Several ornaments on the robot face sideways: cheek plates on the head, round dishes at the rear. We need a one-stud brick that lets them be pressed on from the side.

Datum is the middle of the foot. It sits on one stud, 4.82 mm across and 1.7 mm high, and at 9.6 mm carries another piece on a normal stud. One side face, 3.9 mm from the middle, must hold a socket 4.8 mm wide centred 5.6 mm above the foot. Neighbours stand 4.1 mm away on the other sides. Two of these bricks side by side share a cheek plate, so their side studs must line up.

Children pull the ornaments off with 3 or 4 N a stud. Total need is 400,000 a year.

The side stud is the problem. The core of a hollow brick pulls out downward, so it cannot hollow a stud that points sideways. A solid one, 1.7 mm high on a 1.5 mm wall, would be a 3.2 mm lump that sinks inside and shrinks out of fit.

So the side stud is open, with a 3.0 mm bore from its outer end and a ring 0.9 mm thick. One slide in the injection mould forms the stud and its bore. It is centred 5.6 mm up, so two bricks on the same plate line up. The top stud is open in the same way.

The rest is a plain hollow brick in ABS, 7.8 mm square and 9.6 mm high, with a 4.8 mm square socket and a 1.2 mm roof. Both studs are 4.82 mm across, 0.02 mm tight, which holds the ornaments yet lets a child pull them off.

CAD program (build123d, mm):

```python
"""Side stud brick."""

from functools import cache
from math import radians, tan
from build123d import *

U = 8  # stud and hole pitch
PLATE = 3.2
BRICK = 3 * PLATE
GAP = 0.1  # each face stands this far inside the grid
CLUTCH = 0.02  # of studs, which come apart by hand; the moulds of studs, sockets, pins and holes are matched to 0.01
SOCKET = 4.8  # at its mouth; it narrows by the draft, as the stud does
STUD_D = SOCKET + CLUTCH
STUD_H = 1.7
STUD_CORE = 2.6
BAR = 3.2
STUD_BORE = 3.0  # of open studs, whose wall has to fill
TUBE_WALL = 1.15
ROOF = 1.2
NOTCH_H = STUD_H + 0.1
LEAD = 0.2  # lead-in of studs
DRAFT = 0.5
LEAN = tan(radians(DRAFT))
HOLE_Z = 5.6  # of holes and side studs above a brick's foot
UP = (Align.CENTER, Align.CENTER, Align.MIN)
DOWN = (Align.CENTER, Align.CENTER, Align.MAX)
ALONG_Y = Rot(-90, 0, 0)


def prism(width, length, z0, z1, at=(0, 0)):
    """A block that narrows from z0 to z1 by the draft."""
    with BuildPart() as block:
        with BuildSketch(Plane((*at, z0), (1, 0, 0), (0, 0, z1 - z0))):
            Rectangle(width, length)
        extrude(amount=abs(z1 - z0), taper=DRAFT)
    return block.part


def post(d, z0, z1, at=(0, 0)):
    """A round post that narrows from z0 to z1 by the draft."""
    with BuildPart() as cone:
        with Locations(Plane((*at, z0), (1, 0, 0), (0, 0, z1 - z0))):
            Cone(d / 2, d / 2 - LEAN * abs(z1 - z0), abs(z1 - z0), align=UP)
    return cone.part


def outline(points):
    """A closed outline; a third number is the radius of the arc that leads to that point."""
    with BuildSketch() as shape:
        with BuildLine():
            for a, b in zip(points, [*points[1:], points[0]]):
                RadiusArc(a[:2], b[:2], b[2]) if len(b) > 2 else Line(a[:2], b)
        make_face()
    return shape.sketch


def turned(points, axis=Axis.Z):
    """A solid of revolution from (radius, z) points, or from (x, radius) points about x."""
    with BuildPart() as body:
        with BuildSketch(Plane.XZ if axis == Axis.Z else Plane.XY):
            add(outline(points))
        revolve(axis=axis)
    return body.part


def cells(nx, ny, at=(0, 0)):
    return [(at[0] + (i - (nx - 1) / 2) * U, at[1] + (j - (ny - 1) / 2) * U) for i in range(nx) for j in range(ny)]


@cache
def stud(bore=0):
    r = STUD_D / 2
    return turned([(bore / 2, -0.3), (r + 0.3 * LEAN, -0.3), (r - LEAN * (STUD_H - LEAD), STUD_H - LEAD), (r - LEAD, STUD_H), (bore / 2, STUD_H)])


def add_studs(spots, z, roof=ROOF, hollow=False):
    """Studs on the piece in hand: open, or cored from below."""
    with Locations(*[(x, y, z) for x, y in spots]):
        add(stud(STUD_BORE if hollow else 0))
    if not hollow:
        with Locations(*[(x, y, z + STUD_H - ROOF) for x, y in spots]):
            Cone(STUD_CORE / 2, STUD_CORE / 2 - GAP, STUD_H - ROOF + roof + 0.2, align=DOWN, mode=Mode.SUBTRACT)


def skin(nx, ny, height):
    return prism(nx * U - 2 * GAP, ny * U - 2 * GAP, 0, height)


@cache
def tube(z0, z1):
    """It hangs from the roof, takes a stud in its bore, and is hollowed where four studs grip it outside."""
    with BuildPart() as piece:
        add(post(SOCKET + 2 * TUBE_WALL + 2 * LEAN * (z1 - z0), z1, z0))
        add([post(SOCKET, z0, z1), *[post(SOCKET, z0, z0 + NOTCH_H, spot) for spot in cells(2, 2)]], mode=Mode.SUBTRACT)
    return piece.part


def room(nx, ny, z0, z1, at=(0, 0), pins=True):
    """The hollow that takes nx by ny studs, between walls and tubes or pins."""
    grow = 2 * LEAN * (z1 - z0)
    with BuildPart() as void:
        add(prism((nx - 1) * U + SOCKET, (ny - 1) * U + SOCKET, z0, z1, at))
        if min(nx, ny) > 1:
            with Locations(*cells(nx - 1, ny - 1, at)):
                add(tube(z0, z1), mode=Mode.SUBTRACT)
        elif nx * ny > 1 and pins:
            with Locations(*cells(max(nx - 1, 1), max(ny - 1, 1), at)):
                add(post(BAR + grow, z1, z0), mode=Mode.SUBTRACT)
    return void.part


def brick(nx, ny, height, studs=True, pins=True):
    with BuildPart() as piece:
        add(skin(nx, ny, height))
        add(room(nx, ny, 0, height - ROOF, pins=pins), mode=Mode.SUBTRACT)
        if studs:
            add_studs(cells(nx, ny), height)
    return piece.part


with BuildPart() as piece:
    add(brick(1, 1, BRICK, studs=False))
    add_studs([(0, 0)], BRICK, hollow=True)
    with Locations(Pos(0, U / 2 - GAP, HOLE_Z) * ALONG_Y):
        add(stud(STUD_BORE))

result = piece.part
```
